Two gear motors of a pipe lining machine hang on one cross wall. Datum: the trowel shaft's axis, seen from the front.

- Side plates are 6 mm thick; their inner faces lie 139 mm either side. Their slots take 30 mm high tabs, 53 and 218 below the axis. Floor 275 below; side plates end 88 above.
- Trowel reducer, behind, on the axis: spigot 100 × 4, four M10 on 150, at 45°. It also carries the shaft and reacts 110 N m.
- Feed motor's mounting slide, behind: centre 20 right, 160 below; four M10 at 164 × 50. It must move 1 up and 13 down to tension its chain. The pinion, 130 across, must pass through to the front.
- Feed chain pulls up with 3 kN at peak; motor 29 kg, overhung.
- Cable opening 88 high × 34 wide, 102 left, 46 below. A 2 mm rope passes 115 right, 48 below.
- Six a year.

The reducer's spigot is the shaft's rear support, so its 100 mm seat has to line up with seats in other walls. I leave that bore to be finished in the welded frame. The rest of the plate is laser-cut.

It is 8 mm S235, which takes the full 4 mm of the spigot with as much again behind it. Two tabs on each side set its place in the side plates' slots; the welds then carry the motors' weight and the chain pull.

The feed motor's opening is 134 mm wide and 148 high: the pinion with about 2 mm around it, plus the 14 mm of chain travel. Its four bolt slots are 11 mm wide with the same 14 mm. The opening's top stays 42 mm below the reducer's seat, so a band of plate runs between the two motors.

The cable opening has round ends for an oval grommet, and the rope gets a plain 10 mm hole.

The part in CadQuery (millimetres):

```python
"""Drive plate. Carries the feed gear motor's slide, and the trowel reducer, whose hollow shaft is the trowel shaft's rear bearing."""

import math
import cadquery as cq

HEAD_Z = 348  # trowel shaft's axis above the tyres' undersides
CLEAR = {4: 4.5, 5: 5.5, 6: 6.6, 8: 9, 10: 11, 12: 13.5, 14: 15.5}
HALF = 145  # half the width over the side plates
PLATE = 6
INNER = HALF - PLATE
SILL_Z = 69
WAIST_Z = 436
WALL_T = 8
TAB_Z = (130, 295)
TAB_H = 30
FLOOR_T = 4
FLOOR_Z = SILL_Z + FLOOR_T
LOOM_X, LOOM_Z, LOOM_SIZE = -102, 302, (88, 34)  # cable way through the walls
FEED_X = 20
SLIDE_BOLTS = (164, 50)
PINION_WAY = 134
CHAIN_12B = dict(pitch=19.05)
SCREW_CHAIN = (26, 20, 40)
FEED_TAKE_UP = (1, 13)
WORM_PCD = 150
WORM_SPIGOT = 100
RELEASE_X = 115
RELEASE_Z = 300


def chain_layout(pitch, n1, n2, links):
    """Centre distance."""
    r1, r2 = [pitch / 2 / math.sin(math.pi / n) for n in (n1, n2)]
    c = links * pitch / 2
    for _ in range(20):
        a = math.asin((r1 - r2) / c)
        c = (links - n1 * (0.5 + a / math.pi) - n2 * (0.5 - a / math.pi)) * pitch / 2 / math.cos(a)
    return c


SCREW_C = chain_layout(CHAIN_12B["pitch"], *SCREW_CHAIN)
FEED_Z = HEAD_Z - math.sqrt(SCREW_C**2 - FEED_X**2)
WALL_TABS = [(0, z - HEAD_Z) for z in TAB_Z]
TRAVEL = sum(FEED_TAKE_UP)

plate = (
    cq.Workplane("XY")
    .moveTo(0, (FLOOR_Z + WAIST_Z) / 2 - HEAD_Z)
    .rect(2 * INNER, WAIST_Z - FLOOR_Z)
    .extrude(WALL_T)
    .pushPoints(WALL_TABS)
    .rect(2 * HALF, TAB_H)
    .extrude(WALL_T)
    .pushPoints([(RELEASE_X, RELEASE_Z - HEAD_Z)])
    .circle(5)
    .cutBlind(WALL_T)
    .polarArray(WORM_PCD / 2, 45, 360, 4)
    .circle(CLEAR[10] / 2)
    .cutBlind(WALL_T)
    .pushPoints([(0, 0)])
    .circle(WORM_SPIGOT / 2)
    .cutBlind(WALL_T)
    .pushPoints([(LOOM_X, LOOM_Z - HEAD_Z)])
    .slot2D(*LOOM_SIZE, 90)
    .cutBlind(WALL_T)
)

# feed gear motor's slide
plate = (
    plate.center(FEED_X, FEED_Z - HEAD_Z + FEED_TAKE_UP[0] - TRAVEL / 2)
    .slot2D(TRAVEL + PINION_WAY, PINION_WAY, 90)
    .cutBlind(WALL_T)
    .rarray(*SLIDE_BOLTS, 2, 2)
    .slot2D(TRAVEL + CLEAR[10], CLEAR[10], 90)
    .cutBlind(WALL_T)
)

result = plate
```
